Datum: the centre of an 18 mm polished ball, on which a shower head swivels.

- Job: seal the water passage behind the ball, and press the ball forwards so that friction holds the head's aim. About 70 N is wanted.
- Housing: an 18.6 mm bore with a flat floor 10.5 mm behind the centre. An 11 mm waterway opens in the floor, which must be sealed too.
- The ball has a flat tail 8.3 mm behind its centre, with an edge 7 mm across, where the water enters. It tilts 20° every way and spins without end. The tail must never cross the sealing face.
- A nut sets the squeeze, and may later press the ball 0.5 mm further in.
- Water at 5 to 70 °C, near 0.4 bar in use; silicone grease.
- 20,000 a year.

One rubber ring can be both spring and seal, if it is thick enough to squeeze. I choose EPDM of 60 Shore A, which stands hot water and silicone grease, and press it in a two-part mould that parts at the top land.

The bore comes from the tilt. At 20° the tail's edge reaches 6.1 mm from the axis, so a 13 mm bore, 6.5 mm in radius, keeps it inside the seal.

The ring is 7 mm high and 18.4 mm outside, an easy fit in the housing. Its cup has the ball's own radius, and is moulded 0.8 mm too high for the fitted ball. The rubber under the cup's inner edge is 5.1 mm thick, so the squeeze is 16%. I estimate about 70 N from that, to be tested, and about 115 N with the further 0.5 mm. The same push seals the flat base on the floor. The lower outer edge is rounded to 0.5 mm.

The part in CadQuery (millimetres):

```python
"""Ball seat. Drawn free: the ball stands SEAT_SQUEEZE deeper than its cup.

z = 0 is the base, on the housing's floor, and z points forwards. The fitted ball's centre is at z = 10.5.
"""

import cadquery as cq

EDGE_R = 0.5
PIVOT_AT = 9.5
FLOOR_AT = 0
BALL_D = 18
SEAT_D, SEAT_BORE, SEAT_H, SEAT_SQUEEZE = 18.4, 13, 7, 0.8  # 60 Shore A, presses with about 70 N
WELL_H = 1  # the housing's flat floor lies this far behind FLOOR_AT

ball = cq.Workplane("XY", origin=(0, 0, PIVOT_AT - FLOOR_AT + WELL_H + SEAT_SQUEEZE)).sphere(BALL_D / 2)

seat = (
    cq.Workplane("XY")
    .circle(SEAT_D / 2)
    .extrude(SEAT_H)
    .faces("<Z")
    .edges()
    .fillet(EDGE_R)
    .faces(">Z")
    .workplane()
    .hole(SEAT_BORE)
    .cut(ball)
)

result = seat
```
